Behind a servo motor's rear plate sits a 48 mm encoder, reaching 32 mm back from the plate, with its plug and folded leads reaching 42 mm. This part encloses them against oil and dust and carries the signal socket. The plate has four M4 threads on an 89 mm circle at 45°, in stops 1.2 mm high that set the gasket, and a centring ring 71.4 mm across and 3.5 high. The socket points up, its axis 22 mm behind the plate and its flange underside 57.2 mm above the motor's axis; it has a 28 mm back, four M3 screws on a 30 mm square that reach 4.2 mm below that underside, and a 2 mm gasket to be squeezed to 1.6, 40 mm square with 5.8 mm holes round the screws. Stay within 60 mm behind the plate and 55 mm of the axis at the sides and below. The load is only plugging and knocks. We build 20,000 motors a year.

The shape is a deep cup with a side opening, so it is die-cast in A380, drawn along the motor's axis, with one slide for the socket's hole. Only the mouth and the threads are machined.

The cup is 78 mm across with 3 mm walls. Its 72 mm mouth fits the centring ring with 0.3 mm a side and leaves at least 11 mm round the encoder for leads. The inner end lies 43 mm behind the plate, 1 mm clear of the folded leads.

A flat pad 42 mm wide carries the socket. It is about 6 mm thick so that the M3 threads can end blind and not leak. Stops 1.6 mm high round these threads set the socket gasket's squeeze. Four ears, 8 mm high, take the M4 screws, with holes cored to size. Twenty-three radial fins, 2.8 mm thick, run along the cup and leave gaps at the ears for a hex key.

The model, in build123d:

```python
"""Encoder cover.

z = 0 is its machined mouth, 1.2 mm behind the rear plate. z runs along the motor's axis to the rear, and y up to the socket.
REAR_AT, REAR_FACE, COVER_AT and SIGNAL_AT are distances behind the motor's mounting face, which is 143 mm before the plate's rear face.
"""

from math import cos, hypot, radians, sin, tan
from build123d import *

THREADS = {3: (0.5, 3.4), 4: (0.7, 4.5), 5: (0.8, 5.5), 6: (1.0, 6.6)}
TAP_RUN_OUT, SHORT_RUN_OUT = 2.5, 1.6  # pitches of drilled hole under a blind thread, and in a thin wall
DRILL_POINT = 140
STOCK = 0.5  # on the cast faces that are machined
DRAFT, CORE_DRAFT = 1.5, 2.5
SQUEEZE = 0.2
FLANGE = 111.2
FLANGE_T = 12
BODY_LENGTH = 189
HOUSING_L = 126
REAR_AT = FLANGE_T + HOUSING_L
REAR_T = 5
REAR_FACE = REAR_AT + REAR_T
COVER_D, COVER_H, COVER_WALL, COVER_DRAFT = 78, 41, 3, 1
CROWN_D = 64
FIN_D, FIN_T, FIN_H = 96, 2.8, 36
FIN_PITCH, FIN_SIDE_PLACES, FIN_UNDER = 11, (-5, -3, -2, -1, 0, 1, 2, 3, 5), 5
PAD_W, PAD_T = 42, 6
COVER_CIRCLE = 89
COVER_M = 4
EAR_D = 9.5
EAR_H = 8
GASKET_T = 1.5
GASKET_GAP = GASKET_T * (1 - SQUEEZE)
COVER_AT = REAR_FACE + GASKET_GAP
SOCKET_PITCH = 30
SOCKET_M = 3
SOCKET_HOLE_D = 29
SIGNAL_AT = 165
SIGNAL_THREAD = 5
SOCKET_STOP_D = 5.6
CAP_BASE_T = 2
CAP_BASE_GAP = CAP_BASE_T * (1 - SQUEEZE)


def polar(radius, angle):
    return radius * cos(radians(angle)), radius * sin(radians(angle))


def ring_of(circle, count, first=0):
    return [polar(circle / 2, first + 360 * k / count) for k in range(count)]


def square_of(pitch):
    return [(x * pitch / 2, y * pitch / 2) for x, y in ((1, 1), (-1, 1), (-1, -1), (1, -1))]


def lean(height, angle):
    return abs(height) * tan(radians(angle))


COVER_HOLES = ring_of(COVER_CIRCLE, 4, 45)
SOCKET_HOLES = square_of(SOCKET_PITCH)


def half_section(points):
    """A section of (radius, z) points, to be revolved about z."""
    with BuildSketch(Plane.XZ) as section:
        with BuildLine():
            Polyline(*points, close=True)
        make_face()
    return section.sketch


def drafted_pin(d, start, end, draft):
    """A boss or core pin along z, d across at its root."""
    with BuildPart() as pin:
        revolve(half_section([(0, start), (d / 2, start), (d / 2 - lean(end - start, draft), end), (0, end)]), Axis.Z)
    return pin.part


def tapped_hole(d, depth, run_out=TAP_RUN_OUT):
    """A blind thread going down from z = 0, with its drilled run-out."""
    pitch = THREADS[d][0]
    core, drilled = (d - pitch) / 2, depth + run_out * pitch
    point = drilled + core / tan(radians(DRILL_POINT / 2))
    with BuildPart() as hole:
        revolve(half_section([(0, 0), (d / 2, 0), (d / 2, -depth), (core, -depth), (core, -drilled), (0, -point)]), Axis.Z)
    return hole.part


COVER_L = BODY_LENGTH - COVER_AT
PAD_TOP = FLANGE / 2
FIN_SIDE = FIN_PITCH * max(FIN_SIDE_PLACES)
FIN_ANGLES = ([side + k * FIN_PITCH for side in (0, 180) for k in FIN_SIDE_PLACES]
              + [180 + FIN_SIDE + (180 - 2 * FIN_SIDE) * (k + 1) / (FIN_UNDER + 1) for k in range(FIN_UNDER)])
SIGNAL_ALONG = SIGNAL_AT - COVER_AT
PAD = Plane((0, PAD_TOP, SIGNAL_ALONG), x_dir=(1, 0, 0), z_dir=(0, 1, 0))


def on_circle(vertices, radius):
    """The corners on a circle, without the point where the circle itself begins."""
    return [v for v in vertices if abs(hypot(v.X, v.Y) - radius) < 0.01 and abs(v.Y) > 0.01]


def cover_room():
    """The mouth of the cover: the round room and the way up to the socket."""
    with BuildSketch() as room:
        Circle(COVER_D / 2 - COVER_WALL)
        RectangleRounded(PAD_W - 2 * COVER_WALL, PAD_TOP - PAD_T + STOCK, 2, align=(Align.CENTER, Align.MIN))
        fillet(on_circle(room.vertices(), COVER_D / 2 - COVER_WALL), 4)
    return room.sketch


def cover_side_core():
    """The hole for the socket's back."""
    with BuildPart() as core:
        with Locations(PAD):
            add(drafted_pin(SOCKET_HOLE_D + 1, 2, -PAD_T - 1, 4))
    return core.part


def cover_hollow():
    with BuildPart() as hollow:
        with BuildSketch(Plane.XY.offset(-STOCK)):
            add(cover_room())
        extrude(amount=COVER_H - COVER_WALL + STOCK, taper=DRAFT)
        fillet(hollow.edges().group_by(Axis.Z)[-1], 0.8)
        add(drafted_pin(CROWN_D - 2 * COVER_WALL, COVER_H - COVER_WALL, COVER_L - COVER_WALL, 5))
        fillet(hollow.edges().group_by(Axis.Z)[-1], 0.8)
        with Locations(*COVER_HOLES):
            add(drafted_pin(THREADS[COVER_M][1] + 0.7, -STOCK, EAR_H, 3))
    return hollow.part


def cover_casting():
    base, rim, tip = Plane.XY.offset(-STOCK), COVER_D / 2 - lean(COVER_H, COVER_DRAFT), FIN_D / 2 - lean(FIN_H, COVER_DRAFT)
    with BuildPart() as casting:
        with BuildSketch(base) as finned:
            Circle(COVER_D / 2)
            with Locations(*[Location(polar(COVER_D / 2, a), a) for a in FIN_ANGLES]):
                SlotOverall(FIN_D - COVER_D, FIN_T)
            fillet(on_circle(finned.vertices(), COVER_D / 2), 0.8)
        extrude(amount=COVER_H + STOCK, taper=COVER_DRAFT)
        with BuildSketch(base):  # webs fill the wedges between the pad and the fins beside it
            with Locations(*[Location(polar(COVER_D / 2, a), a) for a in (FIN_SIDE + 4, 176 - FIN_SIDE)]):
                Rectangle(8, 2 * FIN_T + 1)
        extrude(amount=FIN_H, taper=COVER_DRAFT)
        revolve(half_section([(tip + 1, FIN_H - 1), (tip - 2, FIN_H + 2), (rim - 1, COVER_H), (rim - 1, COVER_L), (tip + 1, COVER_L)]), Axis.Z, mode=Mode.SUBTRACT)
        with BuildSketch(base):
            RectangleRounded(PAD_W, PAD_TOP + STOCK / 2 + lean(COVER_H, COVER_DRAFT), 2, align=(Align.CENTER, Align.MIN))
        extrude(amount=COVER_H + STOCK, taper=COVER_DRAFT)
        # Crown and screw ears
        add(drafted_pin(CROWN_D, COVER_H, COVER_L, 5))
        fillet(casting.edges().group_by(Axis.Z)[-1], 1.5)
        fillet([e for e in casting.edges().filter_by(GeomType.CIRCLE) if abs(e.radius - CROWN_D / 2) < 0.01], 0.8)
        with BuildSketch(base):
            with PolarLocations(COVER_CIRCLE / 2 - EAR_D / 2, 4, 45):
                SlotCenterToCenter(EAR_D, EAR_D)
        extrude(amount=EAR_H + STOCK, taper=2)
        split(bisect_by=PAD, keep=Keep.BOTTOM)
        with Locations(*[PAD * Pos(*xy) for xy in SOCKET_HOLES]):  # stops for the socket's flange
            add(drafted_pin(SOCKET_STOP_D, 0, CAP_BASE_GAP, CORE_DRAFT))
        add(cover_hollow(), mode=Mode.SUBTRACT)
        add(cover_side_core(), mode=Mode.SUBTRACT)
    return casting.part


with BuildPart() as cover:
    add(cover_casting())
    split(bisect_by=Plane.XY, keep=Keep.TOP)
    with Locations(*[PAD * Pos(*xy, CAP_BASE_GAP) for xy in SOCKET_HOLES]):
        add(tapped_hole(SOCKET_M, SIGNAL_THREAD, SHORT_RUN_OUT), mode=Mode.SUBTRACT)

result = cover.part
```
